This piece carries the current of a 40 A breaker and senses overload: somewhere between 45 and 58 A it must push a trip lever about 2 mm with up to 3 N. It is brazed on a copper bracket whose flat seat is 7 mm wide and runs from 0 to 3.4 mm forward of the bracket's rear end. The lever's round pad, 2.6 mm across, has its centre 31.6 mm forward and 2.8 mm below the seat, and moves down and to the rear. A flexible lead is welded on near the free end. A key must reach an M2.5 screw in the bracket, 5.25 mm forward, from above. The housing is 15 mm wide inside, and 1,000,000 are needed a year.

Heating the strip by its own current saves a separate heater, so its section sets the heat. Stamped from 0.8 mm bimetal and 12 mm wide, it has 9.6 mm². With 0.4 ohm mm²/m over about 26.5 mm it makes 40² x 0.4 x 0.0265 / 9.6 = 1.8 W.

The wide strip also gives force without needing length. With 3 N at the pad, the stress beside the key hole is 3 x 26.4 / (9.2 x 0.8² / 6) = 81 MPa, low enough to keep its setting. The hole is 2.8 mm, so the key and the M2.5 screw pass through it.

The last 3.4 mm is bent down by 30°. This toe meets the pad more nearly in the direction in which the pad moves, so less of the push is lost in sliding. The bend at 45 and 58 A is to be tested, and the screw takes up the spread.

CAD program (build123d, mm):

```python
"""Bimetal. Its toe is bent down, so that it pushes the trip lever's pad nearly the way that this moves.

X runs to the rear, Y up and Z across from the strip's middle. The rear end of the bracket's seat is at X -7.6, Y 65.8.
"""

from math import cos, radians, sin
from build123d import *

def polar(centre, r, angle):
    return centre[0] + r * cos(radians(angle)), centre[1] + r * sin(radians(angle))


STRAP_AT = -14.5
COMB_GAP = 1.8
STRIP_W = 7
STRAP = ([(STRAP_AT, 3.2), (STRAP_AT, 19.25), (-23.5, 19.25)], 1.5, 8, 1.2)
BRACKET = ([(-30.8, 62.8), (-22.5, 62.8), (-11, 64.8), (-7.6, 64.8)], 2, STRIP_W, 2)
BIMETAL_KNEE, BIMETAL_TOE, BIMETAL_RAMP = (-38.1, 66.2), 3.4, 30
BIMETAL = ([(BRACKET[0][-1][0], BIMETAL_KNEE[1]), BIMETAL_KNEE, polar(BIMETAL_KNEE, BIMETAL_TOE, 180 + BIMETAL_RAMP)], 0.8, 12, 1)
FRAME = (17.8, 13, 1.5)
FRAME_AT = (-16.6, 60.3)
ADJUSTER = (STRAP_AT + (STRAP[1] + COMB_GAP) / 2, FRAME_AT[1] + FRAME[2])
KEYHOLE = 2.8


def band(form, play=0):
    """The edge view of a bent strip."""
    path, t, _, r = form
    with BuildSketch() as s:
        with BuildLine():
            FilletPolyline(*path, radius=r + t / 2)
        trace(line_width=t + 2 * play)
    return s.sketch


def strip(form):
    with BuildPart() as p:
        extrude(band(form), form[2] / 2, both=True)
    return p.part


with BuildPart() as p:
    add(strip(BIMETAL))
    with Locations(Location((*ADJUSTER, 0), (90, 0, 0))):
        Hole(KEYHOLE / 2)

result = p.part
```
